A robot's forearm turns on a hollow reducer, and its cables run through the middle. The reducer's input shaft spins round them at up to 2,930 rpm and must never touch them. Datum: the reducer's output face, which turns with the forearm.
- Output face: three M3 threads on a 43 mm circle, with free room 69 mm across in front.
- Input shaft: 25 mm bore, from 1 mm behind the face. The pulley on it ends 79 mm behind the face.
- Cables: a bundle about 13 mm thick, which twists up to 160° each way and rubs along the part.
- Greased cables, no coolant; 400 a year.

The part is a sleeve that turns only with the forearm, at most 160° each way against the cables, while the shaft spins outside it. I turn it from acetal rod, which is smooth, lets cables slide and does no harm if it brushes the steel. At this volume a mould for a long thin tube would not be worth its trouble.

The outside is 23.5 mm, so 0.75 mm is free all round in the shaft. The bore is 20 mm, which leaves a 1.75 mm wall and room for the bundle to twist. It reaches 82 mm back, 3 mm past the pulley, so no cable meets a spinning edge.

A flange 53 mm across and 3 mm thick takes three M3 screws. The mouths of the bore are chamfered 0.4 mm. The rod is turned between chuck and centre before boring, as the thin wall would bend under the tool.

The model, in OpenSCAD:

```openscad
// J4 cable tube.

$fn = 96;
eps = 0.5;

clear_m3 = 3.4;

// J4 unit
shaft = 32;
bore = 25;

tube_flange = 3;
tube_end = -82;
tube_od = bore - 1.5;
tube_id = 20;
flange_od = 53;
edge = 0.4;

// The profile of the tube, with every outer corner chamfered.
module tube_profile() {
    ri = tube_id / 2;
    ro = tube_od / 2;
    rf = flange_od / 2;
    polygon([
        [ri + edge, tube_end],
        [ro - edge, tube_end],
        [ro, tube_end + edge],
        [ro, 0],
        [rf - edge, 0],
        [rf, edge],
        [rf, tube_flange - edge],
        [rf - edge, tube_flange],
        [ri + edge, tube_flange],
        [ri, tube_flange - edge],
        [ri, tube_end + edge]
    ]);
}

module bolt_circle(pcd, count, d, top, depth, first = 0) {
    for (k = [0 : count - 1])
        rotate([0, 0, first + 360 * k / count])
            translate([pcd / 2, 0, top - depth - eps])
                cylinder(d = d, h = depth + 2 * eps);
}

module tube_holes() {
    bolt_circle(shaft + 11, 3, clear_m3, tube_flange, tube_flange, 90);
}

difference() {
    rotate_extrude() tube_profile();
    tube_holes();
}
```
